Job: close the rear of a servo motor, locate its rear bearing, and carry the brake and the feedback socket. Datum is the housing's rear end, z rearward, y up.

- Housing: 178 H7 register, 10.5 deep; M8 threads at (±58, ±78).
- Bearing 6206, 62 × 16, from 1 to 17. A retainer clamps it with a 2 mm nose and four M5 on radius 37, on the axes.
- Brake: mounting face at −3, 55 spigot 2.5 long, four M6 from behind on radius 49, on the axes; 14 Nm.
- Rear cover: seats at 65 with a 122 spigot, 6 long, O-ring sealed; four M5 on radius 51.5 at 45°.
- M23 socket: 26 square, M2.5 on a 20 square, 18.6 barrel; centre at z = 46, 22.5° off the top.

The bearing brings 0.45 kN radially and 260 N rearward. Coolant spray outside, IP65. Stay within 215 across. We need 3,000 a year.

One piece has to join a wide disc, a neck and many bosses, so it is die cast in A380, then turned on both sides, drilled and painted. The disc is only 4.5 mm thick; 24 triangular ribs brace it to the neck.

The bearing's seat and the 55 mm bore in front of it are cut in the same holding. That bore is the bearing's shoulder and also takes the brake's spigot, so brake and shaft share one axis. The boss ends at 18.7, or 1.7 behind the bearing. A 2 mm nose therefore holds the retainer 0.3 off the boss, and the M5 screws clamp the ring.

The cover's register is 6.3 deep for a 6 mm spigot, so the cover seats on the neck's end alone. Its screws enter four posts, cored from the front to keep their walls even. A flat pad carries the socket, with two round ribs behind it that keep the M2.5 holes blind against water. A matching pad stays blank.

The part in CadQuery (millimetres):

```python
"""Rear shield."""

from math import cos, radians, sin, tan
import cadquery as cq

STOCK = 0.5  # on machined faces of the die castings
LEAD = 0.5  # lead-in chamfer
TAP_DRILL = {2.5: 2.05, 3: 2.5, 4: 3.3, 5: 4.2, 6: 5, 8: 6.8, 10: 8.5}
CLEAR = {2.5: 2.9, 3: 3.4, 4: 4.5, 5: 5.5, 6: 6.6, 8: 9}
DRILL_POINT = 140
GROOVE_DEPTH = 1.65
GROOVE_WIDTH = 2.5
SEAL_LEAD, SEAL_LEAD_L = 0.7, 2  # a 19 degree lead-in that opens wider than the O-ring
FRAME = 192
HALF = FRAME / 2  # the rim's radius
NECK_L = 65
TIE_X, TIE_Y = 58, 78  # the M8 screws into the housing
TIES = [(sx * TIE_X, sy * TIE_Y) for sx, sy in ((1, 1), (-1, 1), (-1, -1), (1, -1))]
REGISTER_R = 89
SPIGOT_R, SPIGOT_L, SPIGOT_GROOVE = REGISTER_R - 0.05, 10, 3  # H7/f8


def polar(radius, angle):
    return radius * cos(radians(angle)), radius * sin(radians(angle))


def circle_of(radius, count, start=0):
    return [polar(radius, start + k * 360 / count) for k in range(count)]


SHIELD_T, RIM_T, LUG_R, LUG_T, HUB_R, HUB_L, NECK_R = 4, 5.5, 8.5, 9, 66, 23, 64.6
RIBS, RIB_T, RIB_OUT = 24, 3.6, 91
REAR_BEARING, REAR_BEARING_Z, SHOULDER_R = (30, 62, 16), 1, 27.5  # 6206
REAR_SEAT_R = REAR_BEARING[1] / 2
RETAINER_NOSE, RETAINER_NIP = 2, 0.3  # the retainer stands off the boss, so its screws clamp the outer ring
BOSS_Z, RETAINER_SCREW_R, RETAINER_THREAD = REAR_BEARING_Z + REAR_BEARING[2] + RETAINER_NOSE - RETAINER_NIP, 37, (5, 12, 15)
BRAKE_Z, BRAKE_SCREW_R, BRAKE_PAD_R = -3, 49, 6  # the brake stands on the bearing's boss and on four pads
COVER_SPIGOT_L, POST_RELIEF = 6, 0.3  # the cover seats on the neck's end alone, and its pillars stand clear of the posts
NECK_BORE_R, NECK_BORE_L = 61, COVER_SPIGOT_L + POST_RELIEF
COVER_SCREW_R, COVER_THREAD = 51.5, (5, 14, 17)
POST_Z = NECK_L - NECK_BORE_L
PAD_ANGLES, PAD_Z, PAD_W, PAD_R, PAD_HOLE_D = (67.5, 112.5), 46, 28, 64.6, 19  # the first pad carries the socket
NECK_RELIEF_R = 64.1
POST_CORE_R, POST_CORE_L = 55, 38
SIGNAL_SCREWS = 20
SIGNAL_THREAD, PAD_RIB_R, PAD_RIB_W, PAD_HOLE_L = (2.5, 5.4, 6.2), 58.8, 6.8, 10
SHIELD_PIN_PARTING = -1
SHIELD_SECTION = [
    (SHOULDER_R - 0.6, SHIELD_PIN_PARTING), (SHOULDER_R - 0.4, BRAKE_Z - STOCK), (32.5, BRAKE_Z - STOCK, 1), (34, -STOCK, 1), (82.6, -STOCK, 1.5),
    (83, -SPIGOT_L - STOCK), (SPIGOT_R + 0.4, -SPIGOT_L - STOCK), (SPIGOT_R + 0.7, -STOCK), (HALF, -STOCK), (HALF - 0.2, RIM_T, 2.5),
    (RIB_OUT - 0.6, RIM_T, 1), (RIB_OUT - 1.8, SHIELD_T), (HUB_R + 0.3, SHIELD_T, 1.5), (HUB_R, HUB_L - 0.4, 0.5), (HUB_R - 0.8, HUB_L), (NECK_R, HUB_L), (NECK_R - 0.6, NECK_L + STOCK), (NECK_BORE_R - 0.4, NECK_L + STOCK),
    (59.7, SHIELD_T, 1.5), (35.6, SHIELD_T, 1.5), (35.1, BOSS_Z + STOCK), (REAR_SEAT_R - 0.3, BOSS_Z + STOCK),
    (REAR_SEAT_R - 0.8, REAR_BEARING_Z + STOCK, 0.8), (SHOULDER_R - 0.4, REAR_BEARING_Z + STOCK)]
SHIELD_FRONT = [(81, -SPIGOT_L), (SPIGOT_R - 1, -SPIGOT_L), (SPIGOT_R, 1 - SPIGOT_L), (SPIGOT_R, 0), (108, 0)]
SHIELD_BRAKE = [(BRAKE_SCREW_R + BRAKE_PAD_R + 2, BRAKE_Z), (SHOULDER_R + LEAD, BRAKE_Z), (SHOULDER_R - 1, BRAKE_Z + LEAD + 1)]
SHIELD_NECK = [(NECK_R + 1, NECK_L), (NECK_BORE_R + SEAL_LEAD, NECK_L), (NECK_BORE_R, NECK_L - SEAL_LEAD_L), (NECK_BORE_R, POST_Z), (44, POST_Z)]
SHIELD_BORE = [(44, BOSS_Z), (REAR_SEAT_R + LEAD, BOSS_Z), (REAR_SEAT_R, BOSS_Z - LEAD), (REAR_SEAT_R, REAR_BEARING_Z),
               (SHOULDER_R, REAR_BEARING_Z), (SHOULDER_R, BRAKE_Z - 1)]


def level(z):
    return cq.Workplane("XY", origin=(0, 0, z))


def outline(corners, workplane):
    """A closed outline through corners; a third number rounds that corner."""
    points = [cq.Vector(c[0], c[1]) for c in corners]
    path = workplane
    for i, (corner, point) in enumerate(zip(corners, points)):
        radius = corner[2] if len(corner) > 2 else 0
        start = point
        if radius:
            back = (points[i - 1] - point).normalized()
            ahead = (points[(i + 1) % len(points)] - point).normalized()
            half = back.getAngle(ahead) / 2
            start = point + back * (radius / tan(half))
            middle = point + (back + ahead).normalized() * (radius / sin(half) - radius)
            end = point + ahead * (radius / tan(half))
        path = path.lineTo(start.x, start.y) if i else path.moveTo(start.x, start.y)
        if radius:
            path = path.threePointArc((middle.x, middle.y), (end.x, end.y))
    return path.close()


def section(corners):
    return outline(corners, cq.Workplane("XZ"))


def both_sides(half):
    """An outline that is symmetric about x, from its upper half."""
    return [(x, -y, *r) for x, y, *r in half] + half[::-1]


def turned_off(path, z):
    """The section that a lathe tool clears between its path and the plane z."""
    return section([*path, (path[-1][0], z), (path[0][0], z)])


def bored_out(path, z):
    """The section that a boring bar clears, from the plane z down to the axis."""
    return section([*path, (0, path[-1][1]), (0, z), (path[0][0], z)])


def ring(inner, outer, z0, z1):
    return section([(inner, z0), (outer, z0), (outer, z1), (inner, z1)])


def point_of(d):
    return d / 2 / tan(radians(DRILL_POINT / 2))


def tapped(size, thread, drill):
    """A blind tapped hole from z = 0 down."""
    core = TAP_DRILL[size]
    return section([(0, 1), (size / 2, 1), (size / 2, -thread), (core / 2, -thread), (core / 2, -drill), (0, -drill - point_of(core))]).revolve().val()


def copies(shape, places):
    """The shape at each of the places on a workplane."""
    return places.eachpoint(lambda loc: shape.moved(loc), True)


def pad_plane(angle, radius):
    return cq.Plane(origin=(*polar(radius, angle), PAD_Z), xDir=(0, 0, 1), normal=(*polar(1, angle), 0))


def square_of(span):
    return [(sx * span / 2, sy * span / 2) for sx, sy in ((1, 1), (-1, 1), (-1, -1), (1, -1))]


def shield_casting():
    cone = cq.Solid.makeCone
    ribs = (
        level(SHIELD_T - 1)
        .polarArray((HUB_R + RIB_OUT) / 2, 0, 360, RIBS)
        .rect(RIB_OUT - HUB_R + 6, RIB_T)
        .extrude(HUB_L, taper=1.5)
        .intersect(section([(HUB_R - 3, 1), (RIB_OUT + 1, 1), (RIB_OUT + 1, RIM_T - 0.4), (HUB_R - 0.5, HUB_L - 0.5), (HUB_R - 3, HUB_L - 0.5)]).revolve())
    )
    casting = section(SHIELD_SECTION).revolve().union(ribs)
    lug = cq.Workplane(obj=cone(LUG_R, LUG_R - 0.4, LUG_T + STOCK)).faces(">Z").edges().fillet(1).val()
    casting = casting.union(copies(lug, level(-STOCK).pushPoints(TIES)))
    casting = casting.cut(copies(cone(CLEAR[8] / 2 - 0.1, CLEAR[8] / 2 + 0.3, LUG_T + STOCK), level(-STOCK).pushPoints(TIES)))

    # lobes for the retainer's screws and posts for the cover's, cored from the front
    lobe = cone(5.9, 5.3, BOSS_Z + STOCK - SHIELD_T + 1)
    casting = casting.union(copies(lobe, level(SHIELD_T - 1).polarArray(RETAINER_SCREW_R, 0, 360, 4)))
    post = (
        outline(both_sides([(COVER_SCREW_R - 6.2, 6, 5.9), (NECK_BORE_R + 1.6, 6)]), level(0))
        .extrude(POST_Z + STOCK - SHIELD_T + 1, taper=1)
        .val()
    )
    casting = casting.union(copies(post, level(SHIELD_T - 1).polarArray(0, 45, 360, 4)))
    casting = casting.cut(
        level(-STOCK).polarArray(POST_CORE_R, 45, 360, 4).slot2D(13, 7.4).extrude(POST_CORE_L + STOCK, taper=1.5)
    )
    core_pin = cone(1.5, 1.9, 15)
    post_pins = [p for radius in (COVER_SCREW_R, COVER_SCREW_R + 6.2) for p in circle_of(radius, 4, 45)]
    casting = casting.cut(copies(core_pin, level(POST_Z + STOCK - 15).pushPoints(post_pins)))
    casting = casting.cut(copies(core_pin, level(BOSS_Z + STOCK - 15).pushPoints(circle_of(RETAINER_SCREW_R, 4))))

    # pads and cored holes for the brake's screws
    brake_pad = cone(BRAKE_PAD_R, BRAKE_PAD_R + 0.4, 1 - BRAKE_Z)
    brake_hole = cone(CLEAR[6] / 2 - 0.1, CLEAR[6] / 2 + 0.3, SHIELD_T - BRAKE_Z + STOCK)
    casting = casting.union(copies(brake_pad, level(BRAKE_Z - STOCK).polarArray(BRAKE_SCREW_R, 0, 360, 4)))
    casting = casting.cut(copies(brake_hole, level(BRAKE_Z - STOCK).polarArray(BRAKE_SCREW_R, 0, 360, 4)))

    # two round ribs behind the socket's pad keep its screw holes blind
    pad_rib = cone(PAD_RIB_W / 2, PAD_RIB_W / 2 - 0.8, POST_Z + STOCK - SHIELD_T + 1)
    casting = casting.union(copies(
        pad_rib,
        level(SHIELD_T - 1)
        .transformed(rotate=(0, 0, PAD_ANGLES[0]))
        .pushPoints([(PAD_RIB_R, side * SIGNAL_SCREWS / 2) for side in (-1, 1)]),
    ))

    # two pads for the feedback socket, drawn down to the hub; one stays blank
    for angle, stock in zip(PAD_ANGLES, (0.9, 0.5)):
        pad = (
            outline(both_sides([(NECK_BORE_R, PAD_W / 2 + 0.4), (PAD_R + stock, PAD_W / 2 + 0.4)]), level(HUB_L - 2))
            .extrude(PAD_Z + PAD_W / 2 - HUB_L + 2, taper=0.8)
            .rotate((0, 0, 0), (0, 0, 1), angle)
            .intersect(cq.Workplane(obj=cone(HUB_R + 0.2, HUB_R - 0.6, NECK_L)))
        )
        casting = casting.union(pad)
    return casting


socket = cq.Workplane(pad_plane(PAD_ANGLES[0], PAD_R))

shield = (
    shield_casting()
    .cut(turned_off(SHIELD_FRONT, -SPIGOT_L - 2).revolve())
    .cut(ring(REGISTER_R - GROOVE_DEPTH, HALF, -SPIGOT_GROOVE - GROOVE_WIDTH, -SPIGOT_GROOVE).revolve())
    .cut(bored_out(SHIELD_BRAKE, BRAKE_Z - 2).revolve())
    .cut(bored_out(SHIELD_NECK, NECK_L + 2).revolve())
    .cut(bored_out(SHIELD_BORE, BOSS_Z + 2).revolve())
    .cut(ring(NECK_RELIEF_R, HUB_R + 2, HUB_L, PAD_Z - PAD_W / 2).revolve())
    .cut(copies(tapped(*RETAINER_THREAD), level(BOSS_Z).pushPoints(circle_of(RETAINER_SCREW_R, 4))))
    .cut(copies(tapped(*COVER_THREAD), level(POST_Z).pushPoints(circle_of(COVER_SCREW_R, 4, 45))))
    .cut(socket.box(PAD_W + 2, PAD_W + 2, 2, centered=(True, True, False), combine=False))
    .cut(socket.circle(PAD_HOLE_D / 2).extrude(-PAD_HOLE_L, combine=False))
    .cut(copies(tapped(*SIGNAL_THREAD), socket.pushPoints(square_of(SIGNAL_SCREWS))))
)

result = shield
```
